The pump motor of a pool robot hangs inside a sealed plastic box, with its shaft up through the cover into the water. This part closes the opening round it, carries the motor and takes its heat to the water.

From the shaft's axis:

- Motor, below: 44 mm nose, 16 mm pilot standing 4.5 mm up, four M3 threads on a 28 mm circle at 45°.
- Cover, below: a 44.8 mm opening, then an O-ring 50 × 2 in the cover's groove, which ends at 55 mm across. Screw bosses with 2.8 mm holes at x ±20, y ±28.
- Seal carrier, above: centred on the motor's pilot, 46 mm across, with an O-ring 37 × 2. Its screws go on through into the cover's bosses.

Loads: 0.25 bar of water from above, 13 N of pump thrust downward and 0.14 N m. Chlorinated or salt water up to 35 °C. Room: 70 mm in x and 72 mm in y. Plan for 20,000 a year.

It has to be flat for two O-rings, conduct heat and stand pool water. Aluminium conducts better but pits in salt water, and plastic would keep the heat in. I use 316 sheet, 2 mm thick.

Water pressure on the O-ring's circle is only 2,120 mm² × 0.025 = 53 N, so strength isn't the limit. Heat is: it must travel outward from under the carrier. Over 7 mm, through 2 mm of steel round the motor's nose, each 10 W costs about 10 × 0.007 / (15 × 0.000276) = 17 K. Thinner sheet would raise that in proportion. The motor's real loss is to be measured.

The outline is 60 × 70 mm with 7 mm corners. That covers the O-ring's groove and leaves 5 mm or more outside the corner holes. The 16.1 mm centre hole fits the pilot closely, so it places the plate. Four 3.4 mm and four 3.9 mm holes take the screws. With no bends, one blanking stroke makes all of it.

The model, in FreeCAD:

```python
"""Pump plate."""

import FreeCAD as App
import Part
from FreeCAD import Vector
from math import cos, radians, sin

CLEAR_35 = 3.9
MOTOR_PCR = 14
CLEAR_M3 = 3.4
MOTOR_TURNS = (45, 135, 225, 315)
PUMP_PILOT = 16
PLATE_SIZE = (60, 70, 2)
PLATE_CORNER = 7
PLATE_SCREWS = (40, 56)


def polar(r, turn, x=0):
    return (x + r * cos(radians(turn)), r * sin(radians(turn)))


def rectangle(x, y, length, width):
    return [(x - length / 2, y - width / 2), (x + length / 2, y - width / 2), (x + length / 2, y + width / 2), (x - length / 2, y + width / 2)]


def motor_screws():
    return [polar(MOTOR_PCR, t) for t in MOTOR_TURNS]


def plate_screws():
    return rectangle(0, 0, *PLATE_SCREWS)


length, width, thickness = PLATE_SIZE
plate = Part.makeBox(length, width, thickness, Vector(-length / 2, -width / 2, 0))
corners = [e for e in plate.Edges if abs(e.Vertexes[0].Z - e.Vertexes[-1].Z) > thickness / 2]
plate = plate.makeFillet(PLATE_CORNER, corners)

holes = [Part.makeCylinder(PUMP_PILOT / 2 + 0.05, thickness + 2, Vector(0, 0, -1))]
for x, y in motor_screws():
    holes.append(Part.makeCylinder(CLEAR_M3 / 2, thickness + 2, Vector(x, y, -1)))
for x, y in plate_screws():
    holes.append(Part.makeCylinder(CLEAR_35 / 2, thickness + 2, Vector(x, y, -1)))

result = plate.cut(holes)
Part.show(result)
```
